A small toy robot is pulled along by this wheel, which sits on a 2 mm steel axle inside a swivelling turret. Distances run along the axle from the turret's upright axis: the rubber tyre, 20 mm across and 4 mm wide, is centred at 8.2 mm, a gear's hub ends at 5.65 mm, the turret's saddle begins at 10.8 mm and takes the end thrust, and the axle is knurled from 3.3 to 10.2 mm. Unstretched, the tyre is 15.4 mm inside, with a groove 0.4 mm deep round its middle. With a child leaning on the toy the wheel carries 11 N, and the motor can put 60 mN m into it; one is needed in each of 100,000 toys a year.

PP is tough, and it runs against the saddle without grease. The wheel is moulded, parted round the middle of its rim.

The rim is 16 mm across, so it stretches the 15.4 mm tyre by about 4%. A bead 0.4 mm high fills the tyre's groove and keeps it from walking off. Between rim and hub a 1.6 mm web is enough for 11 N.

The 5 mm hub has a bore of 1.98 mm, pressed over the knurl. At 60 mN m the shear round the shaft is 60 / (2π × 1² × 3.7) = 2.6 MPa over the knurled length that the bore grips, from the end of its 0.3 mm lead-in. Outward the hub runs to 10.7 mm, which leaves 0.1 mm to the saddle. Inward it stops at 6.2 mm. The gate lies on that end, where 0.55 mm of room to the gear takes its vestige.

The part in build123d (millimetres):

```python
"""Driven wheel. Its axle lies along Z; z = 0 is the middle of the tyre, 8.2 mm from the turret's upright axis, and +Z points outward."""

import math
from build123d import *

PRESS_BORE = 1.98
HUB = 5
WHEEL_R = 10
WHEEL_W = 4
WHEEL_X = 8.2
TYRE_T = 2
BEAD = 0.4
SADDLE_X = 10.8
END_FLOAT = 0.1
Z = Vector(0, 0, 1)
CUT = Mode.SUBTRACT


def slope(degrees):
    return math.tan(math.radians(degrees))


def turned(profile, origin=(0, 0, 0), way=Z, seam=None):
    """A solid of revolution from points (radius, height); two points give an arc through the first, a lone height a dome."""
    plane = Plane(origin, x_dir=seam, z_dir=way)
    at = lambda p: plane.from_local_coords((p[0], 0, p[1]))
    edges, last = [], profile[0]
    for step in [*profile[1:], profile[0]]:
        if not isinstance(step, tuple):
            edge, last = Edge.make_tangent_arc(at((0, step)), plane.x_dir, at(last)), (0, step)
        elif isinstance(step[0], tuple):
            edge, last = Edge.make_three_point_arc(at(last), at(step[0]), at(step[1])), step[1]
        else:
            edge, last = Edge.make_line(at(last), at(step)), step
        edges.append(edge)
    return Solid.revolve(Face(Wire(edges)), 360, Axis(origin, way))


def bore(d, z0, z1, lead=0.3, draft=0.0):
    """A hole along Z with a lead-in at each end; by the draft it widens both ways from its middle."""
    r, waist = d / 2 + (z1 - z0) / 2 * slope(draft), [(d / 2, (z0 + z1) / 2)] if draft else []
    return turned([(0, z0), (r + lead, z0), (r, z0 + lead), *waist, (r, z1 - lead), (r + lead, z1), (0, z1)])


hole = PRESS_BORE

half, rim, end = WHEEL_W / 2, WHEEL_R - TYRE_T, SADDLE_X - END_FLOAT - WHEEL_X
with BuildPart() as part:
    add(turned([(0, -half), (HUB / 2, -half), (HUB / 2, -0.8), (rim - 1.4, -0.8), (rim - 1.4, -half), (rim - 0.3, -half), (rim, -half + 0.4), (rim, -0.8), (rim + BEAD, 0), (rim, 0.8), (rim, half - 0.4), (rim - 0.3, half), (rim - 1.4, half), (rim - 1.4, 0.8), (HUB / 2, 0.8), (HUB / 2, end), (0, end)]))
    add(bore(hole, -half, end), mode=CUT)

result = part.part
```
